Two identical posts carry the tilting wing of a solar toy car, and a child pushes each into the deck by hand, after which it must not pull out. The deck's socket is centred under the hinge axis with its mouth 6.7 mm below it; it measures 7.7 x 3.2 mm, has ribs that narrow the 3.2 mm to 2.75 near the mouth, and opens out underneath at 9 mm depth. From one side, starting at a plane 1.5 mm from the socket's middle, the wing brings a 5.4 mm journal 1.2 mm long and then a 3.2 mm pin to 4.1 mm depth, which carries a rubber ring of 3 mm bore and 1.5 mm cord that should give about 10 mN m of friction; the wing's underside passes 8 mm from the axis, and 100,000 posts are needed a year.

I make the post a flat 3 mm plate in moulded ABS, which can flex at the latch and stay stiff at the hinge.

At the top, a round head of 4.5 mm radius stays well inside the wing's 8 mm. It holds a 5.6 mm cup, 3.2 mm deep: 1.2 mm for the journal and 2 mm for the ring. Round the 3.2 mm pin this leaves a 1.2 mm gap, so the cord is squeezed by 20 %. The cup's floor keeps the ring on the pin. As cup and ring need more depth than the plate has, a boss stands out behind.

Below, shoulders 10.4 mm wide rest on the deck and set the height. The 7.5 mm tang is forked into two prongs, 1.8 mm thick at the root. Barbs of 0.55 mm spring in through the socket and latch under it with 0.1 mm of play.

The part in build123d (millimetres):

```python
"""Wing support. Origin on the hinge, in the middle of the plate; the cup opens along Z, and its floor keeps the O-ring on the pin."""

import math
from build123d import *

WALL = 1.2
DRAFT, RIB_DRAFT = 1.0, 0.6
LEAD_IN = 0.3
GRIP_L = 2.8
HINGE_Z = 49.5
SUPPORT_T = 3.0
SUPPORT_W = 10.4
SUPPORT_HEAD_R = 4.5
HINGE_D = 3.2
HINGE_PLAY = 0.2
CUP_D = 5.6
JOURNAL_L = 1.2
GLAND_W = 2.0
CUP_DEPTH = JOURNAL_L + GLAND_W
PAD_Z = 42.8
TANG_W = 7.5
TANG_L = 9.0
PRONG_ROOT, PRONG_TIP, BARB, BARB_L, BARB_PLAY = 1.8, 1.5, 0.55, 2.2, 0.1  # the tang is forked, and latches under its sleeve


def lean(height, angle=DRAFT):
    """How far a drafted face moves over that height."""
    return height * math.tan(math.radians(angle))


def turned(*profile):
    """A solid of revolution about Z through (radius, z) points; both ends close on the axis."""
    with BuildPart() as solid:
        with BuildSketch(Plane.XZ):
            Polygon((0, profile[0][1]), *profile, (0, profile[-1][1]), align=None)
        revolve(axis=Axis.Z)
    return solid.part


def cone(d, z0, z1, angle=DRAFT):
    """A round boss or core, d across at z0, that narrows toward z1."""
    return turned((d / 2, z0), (d / 2 - lean(abs(z1 - z0), angle), z1))


def seat(d, z0, z1):
    """The cup's bore, in which the journal turns freely: a chamfered mouth at z0, draft, and a parallel length that ends at z1."""
    way = math.copysign(1, z1 - z0)
    mouth = d / 2 + lean(abs(z1 - z0) - GRIP_L, 0.8)
    return turned((mouth + LEAD_IN, z0), (mouth, z0 + way * LEAD_IN), (d / 2, z1 - way * GRIP_L), (d / 2, z1))


foot, floor = PAD_Z - HINGE_Z, SUPPORT_T / 2 - CUP_DEPTH
catch, flank = foot - TANG_L - BARB_PLAY, TANG_W / 2
crotch = flank - PRONG_ROOT
with BuildPart() as support:
    with BuildSketch(Plane.XY.offset(SUPPORT_T / 2)):
        with BuildLine():
            side = [
                (SUPPORT_HEAD_R, 0), (SUPPORT_W / 2, foot), (flank, foot), (flank, catch),
                (flank + BARB, catch), (flank + BARB, catch - 0.5), (flank - 0.4, catch - BARB_L),
                (flank - PRONG_TIP, catch - BARB_L), (flank - PRONG_TIP, catch), (crotch, foot - 1),
            ]
            for way in (-1, 1):
                Polyline([(way * x, y) for x, y in side])
            ThreePointArc((-crotch, foot - 1), (0, foot + 0.6), side[-1])
            ThreePointArc((-SUPPORT_HEAD_R, 0), (0, SUPPORT_HEAD_R), side[0])
        make_face()
    extrude(amount=-SUPPORT_T)
    draft(support.faces().filter_by(Axis.Z, reverse=True), Plane.XY.offset(SUPPORT_T / 2).reverse(), RIB_DRAFT)
    add(cone(2 * SUPPORT_HEAD_R - 0.6, -SUPPORT_T / 2, floor - WALL))
    add(seat(CUP_D, SUPPORT_T / 2, floor), mode=Mode.SUBTRACT)
    add(cone(HINGE_D + 2 * HINGE_PLAY, floor, floor - WALL), mode=Mode.SUBTRACT)

result = support.part
```
